Wanted, 200,000 a year: the front body of a drive tray, 16.8 mm high in a 74 mm bay, flame rated UL 94 V-0, which carries a closing lever and a catch and passes 0.5 l/s of air. From the centre line (right positive), the front face of the steel wall behind it and the underside, that wall takes 2.2 mm screws 8.4 up and has 2.1 mm holes 13.6 up, at −26 and 31, the left ones slotted by 0.6, with a 0.1 mm shield between. The lever's hub, 10.7 high, turns 52° on a 2 mm pin at 29.7 and 15.8 forward, loaded with 270 N; the catch rocks 10° on a 2 mm pin at −27.5 and 8.8 forward, pushed by a 3.8 mm coil spring at −32.5, 8.4 up, which stands 2.7 proud until the wall closes it; and two 1.3 mm lenses on 0.75 fibres show at −32.1 and −30.4, 2.3 up. The shield folds 13.4 forward over the top, from −25.8 to 28.8, and 10 forward under the body; it has sprung fingers 3.5 wide at the top corners and two on each side, 5.0 and 11.8 up. The lever's spring, of 0.5 mm wire round the hub, rests one leg on the body, 13.2 forward and 13.5 up.

So many seats and passages in one piece call for injection moulding, here in PC-ABS V0. The body is 73.2 mm wide, with 1.6 mm walls and 1.3 mm ribs. A front core forms the air passages, and slides form the catch's chamber on the left and the outer faces.

Two ears, 2.8 mm thick at the front, leave 11.0 mm at the pin for the 10.7 hub. The pin ends blind in the lower ear with 2.0 mm of grip, so half of 270 N presses at 135 / (2 x 2.0) = 34 MPa, which this resin holds. A web inside stops the open lever.

Two pegs, 2 mm thick and 3.8 long, enter the steel wall before the 2.7 mm proud spring pushes it away. Below them, 4.6 mm bosses with 1.75 mm pilots take the screws. A collar with a 4.2 mm bore guides the spring. Each lens sits in a counterbore, with a 0.9 mm hole behind for its fibre.

The part in FreeCAD (millimetres):

```python
"""Bezel."""

import FreeCAD as App
import Part
from FreeCAD import Vector
from math import atan2, cos, degrees, radians, sin, sqrt, tan

HEIGHT = 16.8  # a drive 15 high lies within rails and bezel
MID = HEIGHT / 2
DRAFT = 0.6
PLAY, SEAM = 0.3, 0.2
FORWARD, REARWARD, LEFT = Vector(0, -1, 0), Vector(0, 1, 0), Vector(-1, 0, 0)
UP, DOWN = Vector(0, 0, 1), Vector(0, 0, -1)
CORNER_WINDOW_H = 3.6
SCREWS_X = (-26, 31)
LOCATOR = 2
LOCATOR_Z = 13.6
LOCATOR_LENGTH = 3.8
PIPE_NOTCH_X, PIPE_NOTCH_Z = (-32.6, -27.8), (1, 2.8)
FOIL, FOIL_R = 0.1, 0.4
SHIELD_X = 35
FINGERS, FINGER_W, FINGER_PITCH, FIRST_FINGER_X = 9, 3.3, 6.4, -24.1
FINGERS_X = [FIRST_FINGER_X + FINGER_PITCH * i for i in range(FINGERS)]
FLANGE_X0, FLANGE_X1 = FINGERS_X[0] - FINGER_W / 2, FINGERS_X[-1] + FINGER_W / 2
RECESS, REAR_CHAMFER, FINGER_POCKET = 0.6, 0.3, 1.4
SHORT_FINGER_W = 3.5
SIDE_FINGER_PITCH = 6.8
SHORT_FINGERS_X = [(-SHIELD_X, SHORT_FINGER_W - SHIELD_X), (SHIELD_X - SHORT_FINGER_W, SHIELD_X)]
SKIRT_Y = -10
SIDE_FINGERS_Z = (MID - SIDE_FINGER_PITCH / 2, MID + SIDE_FINGER_PITCH / 2)
SIDE_FINGER_X = 35.6
PLATE_Y = -FOIL / 2
NOSE_Y = -13.4
SIDE_NOSE_Y = -4.6
SHORT_FINGER = [(PLATE_Y, MID), (PLATE_Y, HEIGHT - 0.1, FOIL_R), (-3.2, HEIGHT + 1.2, 2), (-7, HEIGHT - 0.1)]
FACE_R, FACE_X, FACE_Y = 100, -1.5, -17
FACE_CENTRE = (FACE_X, FACE_Y - FACE_R)
PIVOT, SWING = (29.7, -15.8), 52
PIN_LENGTH = 15.4
PIN_SEAT = 1.98
HEAD_RECESS = 3.6
HEAD_RECESS_H = 0.6
PIN_DEPTH = HEAD_RECESS_H + PIN_LENGTH + 0.1
LEVER_X0 = -28.7
LEVER_PLATE = 1.5
BACK_X = 21.1
BAY_SLOT_Y = -16.6
LOBE_X = 39.4
LOBE_R = 1.1
LOBE_BACK = 15
LOBE_Y = BAY_SLOT_Y + LOBE_R
LIP_Y = -16.7
THUMB_X = (-35.5, -33.7)
CATCH_PIVOT = (-27.5, -8.8)
HAUNCH, HAUNCH_Y = 0.9, -21.5  # the catch's neck is thicker by this behind its thumb rib, and needs room here
SPRING_X = -32.5
SPRING_D = 3.8
COIL_R = 2.6
COIL_WIRE = 0.5
BEZEL_X, BACK, FRONT = 36.6, -FOIL, -25
PAD_X0, PAD_X1 = THUMB_X[1], LEVER_X0 - PLAY
ARROW_X, ARROW_R, ARROW_DEPTH = -31, 1.7, 0.5
CORNER_Y, CORNER_TIP = -18, (-35.3, -21.3)  # the left corner leans in behind the thumb rib
EAR_R, EAR, SHOULDER_Y, CHEEK_Y = 4.2, 2.8, -13.8, -12.3
LOWER_EAR = [(32.6, -18.8), (35.5, -16.6)]  # it runs on into the side
LOBE_SLOT_H = 7.4
WALL, RIB = 1.6, 1.3
RIB_X, RIB_Y, PARTITION_X, PARTITION_Y = 8.5, (-10.4, -3), -24.9, -14.1
POST_X, POST_Y, RIGHT_RIB_X, EAR_X = -34.2, -6.3, 28.4, 24
STOP_Y, STOP_WEB = -8.7, 3.6  # the open lever's lobe lies flat on this web, which also carries the right screw
CHAMBER_Y, CHAMBER_Z0, CHAMBER_Z1, PIPE_ROOM_Z = -19.4, 1.7, 14.4, 3.3
BOSS, PILOT, PILOT_DEPTH, PILOT_MOUTH, LOCATOR_FOOT = 4.6, 1.75, 6.4, 2.4, 2.6
COLLAR, COLLAR_BORE, COLLAR_LENGTH = 6.4, SPRING_D + 0.4, BACK - POST_Y + 0.15
LEG_SEAT_X, LEG_SEAT_Y, LEG_SEAT_Z = (21.75, 27.7), PIVOT[1] + COIL_R + COIL_WIRE / 2, 12.4  # wide enough to wind the lever's spring as it goes in
LENS = 1.3
LENS_LENGTH = 0.7
PIPE_HOLE = 0.9
PIPE_PITCH = 1.7
PIPE_FRONT_X = -32.1
PIPE_FRONT_Z = 2.3
PIPE_Y0 = -21.1


def block(x0, x1, y0, y1, z0, z1):
    """A block by its sides."""
    return Part.makeBox(x1 - x0, y1 - y0, z1 - z0, Vector(x0, y0, z0))


def prism(corners, way):
    """A flat outline, extruded by the vector `way`."""
    points = [Vector(*corner) for corner in corners]
    return Part.Face(Part.makePolygon(points + points[:1])).extrude(way)


def drafted(x0, x1, y0, y1, z0, z1, wide):
    """A block or pocket with draft, at full size on the side that `wide` points to."""
    width, depth, height = x1 - x0, y1 - y0, z1 - z0
    if wide == LEFT:
        width, depth = depth, width
    inset = depth * tan(radians(DRAFT))
    centre = Vector((x0 + x1) / 2, (y0 + y1) / 2, (z0 + z1) / 2)
    x, y, z = width / 2, depth / 2, height / 2
    wedge = Part.makeWedge(-x, -y, -z, inset - z, inset - x, x, y, z, z - inset, x - inset)
    wedge.Placement = App.Placement(centre, App.Rotation(UP, degrees(atan2(wide.x, -wide.y))))
    return wedge


def drafted_round(x, y, z, diameter, length, way, turn=90):
    """A round boss or bore, narrowing along `way` by the draft.

    Its seam edge lies to the right, or to the left with a turn of -90.
    """
    radius = diameter / 2
    tip = radius - length * tan(radians(DRAFT))
    start = Vector(x, y, z)
    return Part.makeCone(radius, tip, length, start, way).rotated(start, way, turn)


def stepped_hole(start, way, diameter, depth, head, head_depth):
    """A round hole with a wider mouth."""
    hole = Part.makeCylinder(diameter / 2, depth, start, way)
    return hole.fuse(Part.makeCylinder(head / 2, head_depth, start, way))


def shield_recess(x0, x1, y0, outside, floor, mouth):
    """A shallow recess that is open to the rear, where a chamfer widens it from `floor` to `mouth`."""
    profile = [(y0, outside), (y0, floor), (BACK - REAR_CHAMFER, floor), (BACK, mouth), (BACK, outside)]
    return prism([(x0, y, z) for y, z in profile], Vector(x1 - x0, 0, 0))


def face_y(x, depth=0):
    return FACE_CENTRE[1] + sqrt((FACE_R + depth) ** 2 - (x - FACE_X) ** 2)


def lobe_back(along):
    """A point on the lobe's straight back, this far from its nose."""
    slope = radians(LOBE_BACK)
    return LOBE_X + LOBE_R * sin(slope) - along * cos(slope), LOBE_Y + LOBE_R * cos(slope) + along * sin(slope)


def swung(x, y):
    """A point of the lever, once the lever is open."""
    u, v, swing = x - PIVOT[0], y - PIVOT[1], radians(SWING)
    return PIVOT[0] + u * cos(swing) - v * sin(swing), PIVOT[1] + u * sin(swing) + v * cos(swing)


ROOM_Z, HUB_ROOM_Z = (WALL, HEIGHT - WALL), (EAR, HEIGHT - EAR)
AIR_X = PARTITION_X + RIB
PASSAGES_X = [(AIR_X, -RIB_X - RIB / 2), (RIB / 2 - RIB_X, RIB_X - RIB / 2), (RIB_X + RIB / 2, LEG_SEAT_X[0])]
FRONT_POCKETS = [
    (PAD_X1, EAR_X, FRONT, PARTITION_Y, *ROOM_Z),  # the shut lever stops against the partition
    (AIR_X, EAR_X, FRONT, LEG_SEAT_Y, *ROOM_Z),
    (AIR_X, LEG_SEAT_X[0], FRONT, RIB_Y[0], *ROOM_Z),
    *[(x0, x1, FRONT, RIB_Y[1] + PLAY, *ROOM_Z) for x0, x1 in PASSAGES_X],  # air passages
    (RIB_X, PIVOT[0], FRONT, LEG_SEAT_Y, *HUB_ROOM_Z),  # between the ears
    (RIB_X, PIVOT[0], FRONT, RIB_Y[0], EAR, LEG_SEAT_Z),  # under the spring's seat
    (LEG_SEAT_X[1], BEZEL_X + 1, FRONT, CHEEK_Y, *HUB_ROOM_Z),
    (LEG_SEAT_X[1], BEZEL_X - RIB, FRONT, STOP_Y, *HUB_ROOM_Z),
    (PIVOT[0], BEZEL_X + 1, FRONT, STOP_Y, MID - LOBE_SLOT_H / 2, MID + LOBE_SLOT_H / 2),  # the lobe swings in here
    *[(RIGHT_RIB_X + RIB, -POST_X, FRONT, BACK - RIB, *z) for z in ((EAR, MID - STOP_WEB / 2), (MID + STOP_WEB / 2, HEIGHT - EAR))]]
LEFT_POCKETS = [(-BEZEL_X, x, y, POST_Y, CHAMBER_Z0, CHAMBER_Z1) for x, y in [(PARTITION_X, CHAMBER_Y), (PAD_X0, FRONT)]]  # the catch's chamber, and beside the pad
FINGER_POCKETS = [(x0 - PLAY, x1 + PLAY, SHORT_FINGER[-1][0] - 2 * PLAY, BACK) for x0, x1 in SHORT_FINGERS_X]  # the short fingers' tips dip into these
REAR_POCKETS = [
    (POST_X, PARTITION_X, BACK - COLLAR_LENGTH, BACK, CHAMBER_Z0, CHAMBER_Z1),
    (*PIPE_NOTCH_X, POST_Y + SEAM, BACK, *PIPE_NOTCH_Z),  # the lenses' fibres dip here, to pass low through the steel wall
    (AIR_X, RIGHT_RIB_X, RIB_Y[1], BACK, *ROOM_Z),  # the air spreads over all the vents
    (BACK_X, RIGHT_RIB_X, LEG_SEAT_Y + RIB, BACK, *ROOM_Z),
    *[(*sorted((s * (SIDE_FINGER_X - FOIL / 2 - PLAY), s * (BEZEL_X + 1))), SIDE_NOSE_Y - 0.7, BACK, z - CORNER_WINDOW_H / 2, z + CORNER_WINDOW_H / 2)
      for s in (-1, 1) for z in SIDE_FINGERS_Z]]  # for the side fingers


def catch_chamber():
    """The catch's room, with a bevel behind the pad for its haunch."""
    room, beside_pad = [drafted(*pocket, LEFT) for pocket in LEFT_POCKETS]
    bevel = prism(
        [(PAD_X0, HAUNCH_Y, PIPE_ROOM_Z),
         (PAD_X0 + HAUNCH + PLAY, CHAMBER_Y + SEAM, PIPE_ROOM_Z),
         (PAD_X0, CHAMBER_Y + SEAM, PIPE_ROOM_Z)],
        Vector(0, 0, CHAMBER_Z1 - PIPE_ROOM_Z - 0.1))
    return room.fuse(beside_pad).fuse(bevel)


def side(y):
    return BEZEL_X + y * tan(radians(DRAFT))


left_x, right_x = SCREWS_X
stop = [swung(*lobe_back(along)) for along in (-1, 4)]

# room for the lever's face plate
lever_room = Part.makeCylinder(FACE_R + LEVER_PLATE + SEAM, HEIGHT, Vector(*FACE_CENTRE, 0))
lever_room = lever_room.cut(block(-BEZEL_X, PAD_X1, FACE_CENTRE[1], 0, 0, HEIGHT))
ear = Part.makeCylinder(EAR_R, HEIGHT, Vector(*PIVOT, 0))
outline = [
    (BEZEL_X, BACK), (-BEZEL_X, BACK), (-side(CORNER_Y), CORNER_Y), CORNER_TIP, (PAD_X0, face_y(PAD_X0)), (PIVOT[0], FRONT), PIVOT,
    *LOWER_EAR, (side(SHOULDER_Y), SHOULDER_Y)]
bezel = prism([(x, y, 0) for x, y in outline], Vector(0, 0, HEIGHT))
bezel = bezel.cut(lever_room)
bezel = bezel.cut(Part.makeCylinder(FACE_R, HEIGHT, Vector(*FACE_CENTRE, 0)))
bezel = bezel.fuse(ear).removeSplitter()

# the upper ear stands free of the shoulder
bezel = bezel.cut(
    block(PIVOT[0] + 1, BEZEL_X, FRONT, SHOULDER_Y, MID, HEIGHT)
    .cut(ear)
    .cut(block(PIVOT[0], PIVOT[0] + EAR_R, PIVOT[1], 0, MID, HEIGHT))
)

for pocket in FRONT_POCKETS:
    bezel = bezel.cut(drafted(*pocket, FORWARD))
for pocket in REAR_POCKETS:
    bezel = bezel.cut(drafted(*pocket, REARWARD))

bezel = bezel.fuse(drafted_round(right_x, BACK - RIB, MID, BOSS, BACK - RIB - STOP_Y, FORWARD))

# the open lever's stop
stop_h = LOBE_SLOT_H / 2 - SEAM
stop_outline = [stop[0], stop[1], (BEZEL_X, stop[1][1]), (BEZEL_X, stop[0][1])]
bezel = bezel.cut(prism([(x, y, MID - stop_h) for x, y in stop_outline], Vector(0, 0, 2 * stop_h)))

for x, z, diameter, turn in (
        (SPRING_X, MID, COLLAR, -90),  # the collar guides the catch spring
        (left_x, MID, BOSS, 90),
        (left_x, LOCATOR_Z, LOCATOR_FOOT, 90)):
    bezel = bezel.fuse(drafted_round(x, BACK - COLLAR_LENGTH, z, diameter, COLLAR_LENGTH, REARWARD, turn))
bezel = bezel.cut(drafted_round(SPRING_X, BACK, MID, COLLAR_BORE, COLLAR_LENGTH, FORWARD))
for x in SCREWS_X:
    mouth = Vector(x, BACK, MID)
    pilot = Part.makeCylinder(PILOT / 2, PILOT_DEPTH, mouth, FORWARD)
    countersink = Part.makeCone(PILOT_MOUTH / 2, 0, PILOT_MOUTH / 2, mouth, FORWARD)
    bezel = bezel.cut(pilot.fuse(countersink))

for x in SCREWS_X:  # these pegs lead shield and frame before the catch spring bears
    bezel = bezel.fuse(drafted_round(x, BACK, LOCATOR_Z, LOCATOR, LOCATOR_LENGTH - PLAY, REARWARD))
    bezel = bezel.fuse(Part.makeCone(
        LOCATOR / 2 - (LOCATOR_LENGTH - PLAY) * tan(radians(DRAFT)),
        LOCATOR / 2 - LOCATOR_LENGTH * tan(radians(DRAFT)) - PLAY,
        PLAY, Vector(x, BACK + LOCATOR_LENGTH - PLAY, LOCATOR_Z), REARWARD))

bezel = bezel.cut(catch_chamber())

# recesses for the shield
bezel = bezel.cut(shield_recess(
    FLANGE_X0 - PLAY, FLANGE_X1 + PLAY, NOSE_Y - SEAM, HEIGHT, HEIGHT - RECESS, HEIGHT - RECESS - REAR_CHAMFER))
bezel = bezel.cut(shield_recess(
    -SHIELD_X - PLAY, SHIELD_X + PLAY, SKIRT_Y - SEAM, 0, FOIL, FOIL + REAR_CHAMFER))
for pocket in FINGER_POCKETS:
    bezel = bezel.cut(block(*pocket, HEIGHT - FINGER_POCKET, HEIGHT))

for start, way in ((Vector(*PIVOT, HEIGHT), DOWN), (Vector(*CATCH_PIVOT, 0), UP)):
    bezel = bezel.cut(stepped_hole(start, way, PIN_SEAT, PIN_DEPTH, HEAD_RECESS, HEAD_RECESS_H))

# status lights
for i in (0, 1):
    start = Vector(PIPE_FRONT_X + i * PIPE_PITCH, FRONT, PIPE_FRONT_Z)
    bezel = bezel.cut(stepped_hole(start, REARWARD, PIPE_HOLE, LIP_Y - FRONT, LENS, PIPE_Y0 + LENS_LENGTH - FRONT))

# the arrow shows the catch's way
spot = Vector(ARROW_X, face_y(ARROW_X, ARROW_DEPTH), MID)
out_x, out_y = FACE_CENTRE[0] - spot.x, FACE_CENTRE[1] - spot.y
out = sqrt(out_x ** 2 + out_y ** 2)
tip = Vector(out_y / out * ARROW_R, -out_x / out * ARROW_R, 0)
half_base = Vector(0, 0, ARROW_R * sqrt(3) / 2)
arrow = [spot + tip, spot - tip * 0.5 + half_base, spot - tip * 0.5 - half_base]
bezel = bezel.cut(prism(arrow, FORWARD))

result = bezel.removeSplitter()
Part.show(result)
```
